When the power is out, a fitter shifts a hydraulic valve by pressing a rod on this pin, which pushes the solenoid's armature from behind. It slides in a 6 mm hole through the closed end of the tube, 17.9 mm long from the tube's inner floor to its outer end, and is sealed by an O-ring 3.1 x 1.6. Measured inward from that floor, the armature's back rests at 4.8 mm, must be pushed to 7.6 mm, and is pushed back to 2.0 mm when the opposite solenoid works. Oil at up to 210 bar and 70 °C pushes the pin outward and must never drive it out; no spring returns it, coolant reaches its outer end, which must not stand out of the tube, and 100,000 are made a year.

Oil at 210 bar pushes the pin out with 21 × π/4 × 6² = 594 N, so an inner head holds it. The head is 9 mm across and 1.5 mm thick, which leaves 0.5 mm to the armature when that is pushed back. In the seal's groove, where the pin is thinnest, this push gives at most 594 / (π/4 × 3.2²) = 74 MPa.

The length is 17.9 + 1.5 = 19.4 mm, so the outer end is flush with the tube. A 2.5 mm dimple there keeps the rod centred as it follows the pin 6.1 mm into the hole.

The shank is 5.95 mm, which leaves the O-ring little gap to creep into. Its groove is 3.2 mm in diameter and squeezes the cord only 12%, for low drag, as no spring returns the pin. It starts 12 mm from the inner end, so the seal stays in the hole over the whole travel.

I turn it in one chucking from 303, which cuts freely and resists coolant. It is also non-magnetic, so the armature doesn't cling to the head.

The model, in CadQuery:

```python
"""Override pin, at rest. x runs outward from the head's inner face, so the tube's inner floor is at x = 1.5.

POLE_FACE, ARMATURE_X, OVERRIDE_X and TUBE_END are measured outward from the end face of the valve's body.
"""

import cadquery as cq

STROKE = 2.8
POLE_FACE = 21
ARMATURE_L = 24
ARMATURE_X = POLE_FACE + STROKE
OVERRIDE_D = 5.95
OVERRIDE_HEAD_D, OVERRIDE_HEAD_L = 9, 1.5
IDLE = STROKE + 0.5  # the room behind an armature, into which the other solenoid pushes it
OVERRIDE_GROOVE_X, OVERRIDE_GROOVE_D, OVERRIDE_GROOVE_W = 12, 3.2, 2.1  # an O-ring 3.1 x 1.6 is squeezed 12%, for little drag
OVERRIDE_X = ARMATURE_X + ARMATURE_L + IDLE
DIMPLE_D = 2.5
TUBE_END = 70.5
OVERRIDE_L = TUBE_END - OVERRIDE_X

pin = (
    cq.Workplane("YZ")
    .circle(OVERRIDE_HEAD_D / 2)
    .extrude(OVERRIDE_HEAD_L)
    .faces(">X")
    .workplane()
    .circle(OVERRIDE_D / 2)
    .extrude(OVERRIDE_L - OVERRIDE_HEAD_L)
    .faces(">X")
    .edges()
    .chamfer(0.3)
)

groove = (
    cq.Workplane("YZ", origin=(OVERRIDE_GROOVE_X, 0, 0))
    .circle(OVERRIDE_D)
    .circle(OVERRIDE_GROOVE_D / 2)
    .extrude(OVERRIDE_GROOVE_W)
)

dimple = (
    cq.Workplane("XY")
    .polyline([(OVERRIDE_L, 0), (OVERRIDE_L, DIMPLE_D / 2), (OVERRIDE_L - DIMPLE_D / 2, 0)])
    .close()
    .revolve(360, (0, 0, 0), (1, 0, 0))
)

result = pin.cut(groove).cut(dimple)
```
